Six of these drive the legs of a small walking toy, so we need 600,000 a year. Each turns at about 1,640 rpm and moves one nylon leg.

Take the centre of the gear's underside as datum. The gear turns on a fixed plastic stub, 2.0 mm across and 0.9 high, and rests on a ring from 5.2 to 7.6 mm across. Nylon gears with 16 teeth, module 0.4 and 20° pressure angle, mesh with it at 7.6 mm centres, over heights 0 to 1.55. The ratio is 16 to 22.

The leg's eye has a 2.3 mm bore and circles at a radius of 1.6 mm. The leg fills heights 1.6 to 4.4 and slides on the crank's face. A ceiling stands at 4.5.

During assembly a jig pin, just under 1 mm, must hold the crank's angle, at a radius of 2.6 mm opposite the leg's eye. Stall torque is 2.6 mN m.

The centres and the ratio fix 22 teeth. Acetal suits a part that rubs on nylon gears and a nylon leg, and at this volume it is moulded complete, with its crank pin.

The pin is 2.2 mm across and 2.8 high. At stall it carries 2.6/1.6 = 1.6 N, about 1.4 mm up, which bends it at some 2 MPa. The pin stands partly over the gear's own bearing, so the bore is blind: 1.0 mm deep in a 1.55 mm disc, leaving a whole face for the pin and the leg.

A 1 mm hole goes right through opposite the pin, for the jig. The tooth tips are chamfered by 0.3 mm on top, so the next gears drop into mesh. Each tooth is thinned by 0.06 mm for backlash. The moulding gate sits in a pit 0.3 mm deep on the underside, inside the resting ring, so its stub can't rub.

The model, in CadQuery:

```python
"""Crank gear."""

import math
import cadquery as cq

CEILING = 5.65  # height of the ceiling over the leg, from the outside of the tray that the gear runs in
LEAD_IN = 0.2  # the chamfer on the crank pin's tip; the bore's mouth has half of it
MODULE = 0.4
PRESSURE_ANGLE = 20
THINNING = 0.06  # off each tooth, for backlash
CRANK_TEETH = 22
LEAD = math.pi * MODULE
GEAR_W = 1.15  # height of the gear's underside, from the same level as CEILING; in the model the underside is at z = 0
GEAR_T = 1.55
GEAR_TOP = GEAR_W + GEAR_T
END_PLAY = 0.15  # of gears and legs, under the ceiling
RUN = 0.1  # a bore is so much larger than what it turns on
CRANK_CHAMFER = 0.3  # on the tips of its teeth: it leads wheel and idler into mesh
GATE_PIT = (1.2, 0.3)  # across and deep: a gear's gate is sunk, so that its stub stays off the tray
GATE_R = 1.9
STUB = (2.0, 0.9)  # a crank's axle, across and high
THROW = 1.6
CRANK_PIN_D = 2.2
TIMING_HOLE_D = 1.0  # opposite the crank pin: a jig's pin goes through it into the tray until the train is in mesh
TIMING_HOLE_R = 2.6


def gear_outline(teeth):
    """An involute spur gear with a tooth on +x."""
    pitch, angle = MODULE * teeth / 2, math.radians(PRESSURE_ANGLE)
    base, tip, root = pitch * math.cos(angle), pitch + MODULE, pitch - 1.25 * MODULE

    def flank(radius, side, tooth):
        roll = math.acos(base / max(radius, base))
        half = (LEAD / 2 - THINNING) / (2 * pitch) + math.tan(angle) - angle - math.tan(roll) + roll
        turn = side * half + tooth * 2 * math.pi / teeth
        return radius * math.cos(turn), radius * math.sin(turn)

    gear = cq.Workplane("XY").moveTo(*flank(root, -1, 0))
    for k in range(teeth):
        gear = (
            gear.lineTo(*flank(base, -1, k))
            .threePointArc(flank((base + tip) / 2, -1, k), flank(tip, -1, k))
            .lineTo(*flank(tip, 1, k))
            .threePointArc(flank((base + tip) / 2, 1, k), flank(base, 1, k))
            .lineTo(*flank(root, 1, k))
        )
        if k < teeth - 1:
            gear = gear.lineTo(*flank(root, -1, k + 1))
    return gear.close()


def toothed_disc(teeth, tip_chamfer):
    """A spur gear whose teeth are chamfered on top."""
    tip = MODULE * (teeth / 2 + 1)
    cone = cq.Workplane(obj=cq.Solid.makeCone(tip - tip_chamfer + GEAR_T, tip - tip_chamfer, GEAR_T))
    return gear_outline(teeth).extrude(GEAR_T).intersect(cone)


def gate_pit():
    """In the gear's underside, inside the ring that it rests on."""
    return cq.Workplane("XY").center(0, GATE_R).circle(GATE_PIT[0] / 2).extrude(GATE_PIT[1])


def crank_bore():
    """Blind, so that the crank pin stands on a whole face."""
    radius, depth = (STUB[0] + RUN) / 2, STUB[1] + RUN
    return (
        cq.Workplane("XZ")
        .polyline([(0, 0), (radius + LEAD_IN / 2, 0), (radius, LEAD_IN / 2), (radius, depth), (0, depth)])
        .close()
        .revolve(360, (0, 0), (0, 1))
    )


crank_pin = (
    cq.Workplane("XY", origin=(THROW, 0, GEAR_T))
    .circle(CRANK_PIN_D / 2)
    .extrude(CEILING - END_PLAY - GEAR_TOP)
    .faces(">Z")
    .edges()
    .chamfer(LEAD_IN)
)
timing_hole = cq.Workplane("XY").center(-TIMING_HOLE_R, 0).circle(TIMING_HOLE_D / 2).extrude(GEAR_T)

result = (
    toothed_disc(CRANK_TEETH, CRANK_CHAMFER)
    .union(crank_pin)
    .cut(crank_bore())
    .cut(gate_pit())
    .cut(timing_hole)
)
```
